- Fixed post on which a wheel arm of a rail robot swings a few degrees.
- Datum: top face of the 8 mm chassis plate, which has a 20 mm hole for the post. A screw can reach it from below.
- The arm has two flanged bronze bushes of 20 mm bore. Their outer faces lie 3 mm and 55 mm above the datum, and the flanges are 32 mm across.
- An insulator with a 30 mm foot and an M8 stud 12 mm long stands on top of the post. It must not clamp the arm.
- Load: the arm tips the post with up to 55 N m at the datum.
- Damp, dusty air; the bushes run on the post.
- 160 a year.

The post is a short cantilever and a bearing journal at once. C45 suits both; it is turned from bar and nickel plated against the damp.

The journal is 19.96 mm for the 20 mm bushes. At its root, with the tapped hole taken off, 55 N m makes about 72 MPa, far below the steel's yield.

A collar 40 mm across and 3 mm thick sits on the plate and carries the lower bush. It gives the clamping screw a lever of 20 mm, so the tipping load asks 55 / 0.02 = 2.8 kN of an M8, which is easy. An M8 head would slip through the plate's 20 mm hole, so the screw, a countersunk M8 x 20, sits in a washer 32 mm across and 5 mm thick under the plate. The spigot below is 7 mm long in the 8 mm plate, so the washer bears on the plate and the screw pulls on the collar. It goes 14 mm into the post and never bottoms.

The top ends at 55.5 mm, half a millimetre above the upper bush. The insulator therefore tightens on the post and keeps the arm on it, while the arm stays free. Both ends have blind M8 threads, 18 mm deep below and 14 mm above.

The model, in CadQuery:

```python
"""Pivot post. The datum, the chassis plate's top face, lies at z = 290."""

import math
import cadquery as cq

PITCH = {3: 0.5, 4: 0.7, 5: 0.8, 6: 1, 8: 1.25, 10: 1.5, 12: 1.75}  # ISO coarse threads
TAP_DRILL = {3: 2.5, 4: 3.3, 5: 4.2, 6: 5, 8: 6.8, 10: 8.5, 12: 10.2}
CHASSIS_Z = 282
CHASSIS_T = 8
CHASSIS_TOP = CHASSIS_Z + CHASSIS_T
ARM_Z = 296
PIVOT_D, PIVOT_FOOT, PIVOT_TOP, BUSH = 20, 40, 345.5, (20, 26, 15, 32, 3)


def disc(d, z0, z1):
    return cq.Workplane("XY", origin=(0, 0, z0)).circle(d / 2).extrude(z1 - z0)


def drill_depth(m, depth):
    return depth + math.ceil(3 * PITCH[m])


def tapped(body, m, depth, face):
    """Blind threads that go into the face whose selector is given."""
    return body.faces(face).workplane(origin=(0, 0, 0)).cboreHole(TAP_DRILL[m], m, depth, drill_depth(m, depth))


INSULATOR_THREAD = 14
PIVOT_LOW, PIVOT_THREAD = CHASSIS_Z + 1, 18

spigot = disc(PIVOT_D - 0.03, PIVOT_LOW, CHASSIS_TOP).faces("<Z").edges().chamfer(0.5)
foot = disc(PIVOT_FOOT, CHASSIS_TOP, ARM_Z - BUSH[4]).edges("%CIRCLE").chamfer(0.3)
pivot = disc(PIVOT_D - 0.04, ARM_Z - BUSH[4], PIVOT_TOP).faces(">Z").edges().chamfer(1)

post = foot.union(spigot).union(pivot)
post = tapped(post, 8, PIVOT_THREAD, "<Z")
post = tapped(post, 8, INSULATOR_THREAD, ">Z")

result = post
```
